A model tank's wheel arms and idler cranks each swing on one pin, which also twists the arm's spring. 20,000 are needed a year. Distances are in mm along the pin from the lever's back face, positive outboard.

- Lever: reamed 6 mm hole from 0 to 5.5, then two parallel cheeks 6.26 apart up to 7. The pin must never turn in it or pull inward through it.
- Hull: 6 mm bore from -0.1 (cranks: -1.1) to -13.1. Arms turn in it; cranks are clamped there. A DIN 6799 clip for a 4 mm groove, 0.7 thick, sits just behind it.
- Spring: a flat bar 3 x 0.8, its shoulders at -15.4, with a central tongue 1.5 wide reaching -11.9. Its flat lies parallel to the cheeks. Torque 0.2 N m. It must not slip out sideways.
- Side load: 80 N at 34.4 on an arm, or 122 N at 26.9 on a crank.
- Damp grass and sand.

At 20,000 a year a headed pin beats a turned one, and the head is useful: it lies outboard of the lever, so the pin cannot pull inward through it. I trim two flats on the 7.6 mm head, 6.2 mm apart. They drop between the cheeks and set the angle of the spring slot, which is cut parallel to them.

A knurl 6.08 mm across presses into the lever. Below it the journal is turned to 5.95 mm, to run in the 6 mm bore. The crank is the worst case: 122 x 28 = 3.4 N m at the bore's mouth, which is 165 MPa in the journal. Cold-headed C10C bears that without hardening.

The slot is 0.85 mm wide and 5 mm deep, and stops 1.15 mm short of the clip's groove so that the groove keeps a whole ring of metal. Below the slot a 1.8 mm hole takes the bar's tongue, which stops the bar sliding out sideways. Zinc plating resists the damp.

CAD program (CadQuery, mm):

```python
"""Pivot."""

import cadquery as cq

ARM_OUT = 61.1
PIVOT_SEAT = 5.5
KEY_HEAD = (7.6, 6.2, 1.8)
PIVOT_D, PIVOT_PLAY, PIVOT_IN, KNURL = 6, 0.05, 41, 0.08
BUSH_IN = 48
CLIP = (4, 9, 0.7)  # DIN 6799: groove, outside, thickness
BAR_TONGUE, TONGUE_HOLE = (1.5, 3.5, 0.3), 1.8  # a tongue at each end lies in a hole under the slot, and keeps the bar in it: width, length, root radius
BAR_SLOT = 0.85
PIVOT_SLOT_DEPTH = 5
POINT = 0.3  # length of a 118 degree drill point, in diameters
TIP = PIVOT_IN - ARM_OUT


def spin(profile):
    """Revolves (radius, height) points about Z."""
    return cq.Workplane("XZ").polyline(profile).close().revolve(360, (0, 0, 0), (0, 1, 0))


def groove(d, low, high):
    """A ring that turns a groove down to this diameter."""
    return spin([(d / 2, low), (d / 2 + 3, low), (d / 2 + 3, high), (d / 2, high)])


def pivot_groove():
    top = BUSH_IN - 0.1 - ARM_OUT
    return top - CLIP[2] - 0.05, top


def key_flats(level):
    """Trims a head that stands on this level."""
    d, across_flats, height = KEY_HEAD
    return cq.Workplane("XY", origin=(0, 0, level)).rarray(1, across_flats + d, 1, 2).rect(d, d).extrude(height)


def tongue_hole(height, slot_depth):
    """A countersunk hole that has its full diameter over the slot and the tongue."""
    r, sink = TONGUE_HOLE / 2, (TONGUE_HOLE + 0.8) / 2
    depth = round(slot_depth + BAR_TONGUE[1] + POINT * TONGUE_HOLE + 0.3, 1)
    outline = [(0, 0), (sink, 0), (r, sink - r), (r, depth - POINT * TONGUE_HOLE), (0, depth)]
    return spin(outline).translate((0, 0, height))


def pivot_profile():
    r, knurl, head, top = (PIVOT_D - PIVOT_PLAY) / 2, (PIVOT_D + KNURL) / 2, KEY_HEAD[0] / 2, PIVOT_SEAT + KEY_HEAD[2]
    return [(0, top), (head - 0.3, top), (head, top - 0.3), (head, PIVOT_SEAT), (knurl, PIVOT_SEAT), (knurl, 0.3), (r, 0.1), (r, TIP + 0.4), (r - 0.4, TIP), (0, TIP)]


slot = cq.Workplane("XY", origin=(0, 0, TIP)).rect(2 * PIVOT_D, BAR_SLOT).extrude(PIVOT_SLOT_DEPTH)

result = (
    spin(pivot_profile())
    .cut(key_flats(PIVOT_SEAT))
    .cut(groove(CLIP[0], *pivot_groove()))
    .cut(slot)
    .cut(tongue_hole(TIP, PIVOT_SLOT_DEPTH))
)
```
